This shaft drives a propeller in salt water with up to 9 N m, at up to 10,080 rpm, and takes 600 N of inward thrust; 1,500 are needed a year. Measured inward from the housing's front face, it carries a 12 mm propeller hub with a 4 mm drive pin at -16 mm and an M8 nut from -42 mm outward, a 12 mm face seal with its shim from 1.2 to 13.2 mm, a lip-seal sleeve of 12.02 mm bore ending at 20.5 mm, and a 6002 thrust bearing from 23 to 32 mm with a DIN 471 ring before it. Behind follow a rotor pack of 16 mm bore from 47.5 to 145.5 mm, driven by a 5 x 5 x 80 mm key centred at 96.5 mm, and a floating 6001 bearing from 158.5 to 166.5 mm, with the housing's floor at 168 mm.

The propeller end stands bare in salt water, so the shaft is cold-drawn 316 of 550 MPa yield. It is turned against a tailstock, and all seats are ground between centres so that they run true together.

Torsion at the propeller is 16 × 9,000 / (π × 12³) = 27 MPa, and about four times that at the edge of the 4.1 mm cross hole. The face seal's rubber, 0.8 mm tighter than the shaft, must slide over the hole's two edges to its place, and sharp ones can cut it. So both are rounded to 0.3 mm, and polished smooth after grinding.

Diameters rise from both ends to a 19 mm collar. It stops the thrust bearing on one side and the rotor pack on the other, and touches only the bearing's inner ring. Inward thrust goes through the ring in its 14.3 mm groove: 600 N on 16 mm² of groove wall is 37 MPa.

The rotor seat is 15.97 mm, which leaves room for retaining compound; the keyway, 3 mm deep, takes the torque. Grooves 0.25 mm deep at the ground shoulders let the wheel run out.

CAD program (CadQuery, mm):

```python
"""Shaft."""

import math
import cadquery as cq

BODY_D = 65
EDGE = 0.3  # broken edges
LEAD_IN = 0.5  # chamfer on what is pushed into a seat
LIP_AT = 15.5
LIP_W = 5
WEB_AT = LIP_AT + LIP_W
FRONT_BEARING = (15, 32, 9, 20.4)  # 6002, takes the thrust both ways
REAR_BEARING = (12, 28, 8, 17.1)  # 6001, floats against the wave washer
FRONT_BEARING_AT, REAR_BEARING_AT = 23, 158.5
RETAINER_AT = FRONT_BEARING_AT + FRONT_BEARING[2]
TIP_AT, SEAT_AT = -70.5, -42
SHAFT_D = 11.992  # propeller seat, 12 -0.005/-0.010
TIP_M, TIP_CHAMFER, SEAT_CHAMFER = 8, 0.8, 1
THREAD_RELIEF_D, THREAD_RELIEF_W = 6.2, 2.5
PIN_AT, PIN_D = -16, 4.1  # cross hole for the propeller's drive pin, ISO 8734 4 m6
CENTRE_D = 2  # centre holes, 60 degrees
THRUST_SEAT_D = FRONT_BEARING[0] + 0.005  # k5
SHAFT_CLIP_D = 14.3
SHAFT_CLIP_W = 1.1
COLLAR_D = 19
JOURNAL_D = REAR_BEARING[0] + 0.005  # k5
SHAFT_END = REAR_BEARING_AT + REAR_BEARING[2] + LEAD_IN
RELIEF_W, RELIEF_DEPTH = 1.5, 0.25  # grinding reliefs
KEY_W = 5
KEY_L = 80
KEY_DEPTH = 3
STATOR_AT = 51
SHEET, SHEETS = 0.35, 260  # thickness and number of the stator's sheets; the rotor pack is centred on their stack
STACK = SHEET * SHEETS
CORES = 3
CORE_L = 30
CORE_BORE = 16
CORE_SEAT_D = CORE_BORE - 0.03  # cores and rings slide on with retaining compound; the key takes the torque
CORE_AT = STATOR_AT + (STACK - CORES * CORE_L) / 2
BALANCE_T = 4
ROTOR_AT = CORE_AT - BALANCE_T
KEY_AT = CORE_AT + CORES * CORE_L / 2


def outline(*corners):
    """(diameter, z) points through the corners; a third number chamfers that corner."""
    points = []
    for k, (d, z, *chamfer_size) in enumerate(corners):
        if not chamfer_size:
            points.append((d, z))
            continue
        for other in (corners[k - 1], corners[(k + 1) % len(corners)]):
            share = chamfer_size[0] / math.hypot((other[0] - d) / 2, other[1] - z)
            points.append((d + (other[0] - d) * share, z + (other[1] - z) * share))
    return points


COLLAR_AT = RETAINER_AT
CENTRE_DEPTH = CENTRE_D / 2 / math.tan(math.radians(30))
SHAFT_FRONT = [(TIP_M, TIP_AT, TIP_CHAMFER), (TIP_M, SEAT_AT), (SHAFT_D, SEAT_AT, SEAT_CHAMFER), (SHAFT_D, WEB_AT), (THRUST_SEAT_D, WEB_AT, EDGE), (THRUST_SEAT_D, COLLAR_AT), (COLLAR_D, COLLAR_AT, EDGE)]
SHAFT_REAR = [(COLLAR_D, ROTOR_AT, EDGE), (CORE_SEAT_D, ROTOR_AT), (CORE_SEAT_D, REAR_BEARING_AT, LEAD_IN), (JOURNAL_D, REAR_BEARING_AT), (JOURNAL_D, SHAFT_END, LEAD_IN)]
SHAFT_FRONT_GROOVES = [(THREAD_RELIEF_D, SEAT_AT - THREAD_RELIEF_W, THREAD_RELIEF_W), (SHAFT_D - 2 * RELIEF_DEPTH, WEB_AT - RELIEF_W, RELIEF_W),
                       (SHAFT_CLIP_D, FRONT_BEARING_AT - SHAFT_CLIP_W, SHAFT_CLIP_W), (THRUST_SEAT_D - 2 * RELIEF_DEPTH, COLLAR_AT - RELIEF_W, RELIEF_W)]
SHAFT_REAR_GROOVES = [(CORE_SEAT_D - 2 * RELIEF_DEPTH, ROTOR_AT, RELIEF_W), (JOURNAL_D - 2 * RELIEF_DEPTH, REAR_BEARING_AT, RELIEF_W)]

half = outline((0, TIP_AT + CENTRE_DEPTH), (CENTRE_D, TIP_AT), *SHAFT_FRONT, *SHAFT_REAR, (CENTRE_D, SHAFT_END), (0, SHAFT_END - CENTRE_DEPTH))
shaft = (
    cq.Workplane("YZ")  # keeps the seam of the round faces clear of the cross hole
    .polyline([(d / 2, z) for d, z in half])
    .close()
    .revolve(360, (0, 0, 0), (0, 1, 0))
)
for root, z, width in SHAFT_FRONT_GROOVES + SHAFT_REAR_GROOVES:
    shaft = shaft.cut(cq.Workplane("XY", origin=(0, 0, z)).circle(BODY_D / 2).circle(root / 2).extrude(width))

keyway = cq.Workplane("YZ", origin=(CORE_BORE / 2 - KEY_DEPTH, 0, KEY_AT)).slot2D(KEY_L, KEY_W, 90).extrude(KEY_W)
cross_hole = cq.Workplane("YZ", origin=(-SHAFT_D, 0, PIN_AT)).circle(PIN_D / 2).extrude(2 * SHAFT_D)
shaft = shaft.cut(keyway).cut(cross_hole)

# The face seal's rubber slides over the cross hole's edges: rounded, and polished after grinding
shaft = (
    shaft.edges()
    .filter(lambda e: e.geomType() != "LINE" and abs(e.Center().z - PIN_AT) < PIN_D)
    .fillet(EDGE)
)

result = shaft
```
